Six fixed axles per machine, 1,200 a year, carry the idlers and end wheels of a tracked chassis. A kerb strike on an end wheel is the worst: about 4.9 kN, shared by two ball bearings of 20 mm bore whose centres are 20 mm each side of the wheel's middle.

Two plates hold the axle. Their inner faces are 43.65 mm from the middle and their outer faces 50 mm, with 20.3 mm holes. Outside each plate come a 3 mm washer, a 3.5 mm spring washer and an M18 domed nut with 25 mm of depth inside. The nuts must clamp plates, spacers and inner rings into one stack. The axle is pushed in from the side after the wheel is in place, and has to come out again after years in mud.

Each bearing passes 2.45 kN to a plate whose middle is 26.8 mm farther out, so the axle bends with 66 N m. At 20 mm diameter that is 84 MPa, comfortable for C45 even without help from the clamped spacers.

The middle is ground to 19.98 mm, so it slides through the bearings by hand and still supports them closely. This diameter ends 49 mm from the centre, 1 mm inside the plate's outer face. If it stood proud, the washer would seat on the shoulder and the plates would stay loose.

Both ends are M18, and the whole axle is 151 mm long. Past the washers 19 mm of the end enters each nut, about one diameter, and 6 mm stays free under the dome, so the nut can't bottom before it clamps.

The tips have 1.75 mm chamfers to find their way through spacers and rings. Zinc plating keeps the axle removable.

CAD program (OpenSCAD, mm):

```openscad
// Wheel axle.

$fn = 96;

BEAM_W = 100;
BEARING_BORE = 20;
AXLE_D = BEARING_BORE - 0.02;
AXLE_THREAD = 18;
AXLE_END = 25.5;

// Points of an upper half, and back along the lower.
function mirrored(points) = concat(
    points,
    [for (i = [len(points) - 1 : -1 : 0]) [points[i][0], -points[i][1]]]
);

shoulder = BEAM_W / 2 - 1;
end = BEAM_W / 2 + AXLE_END;
r = AXLE_THREAD / 2;

axle_half = [
    [AXLE_D / 2, shoulder - 0.5],
    [AXLE_D / 2 - 0.5, shoulder],
    [r, shoulder],
    [r, end - 1.75],
    [r - 1.75, end],
    [0, end]
];

module rod() {
    rotate_extrude()
        polygon(mirrored(axle_half));
}

rod();
```
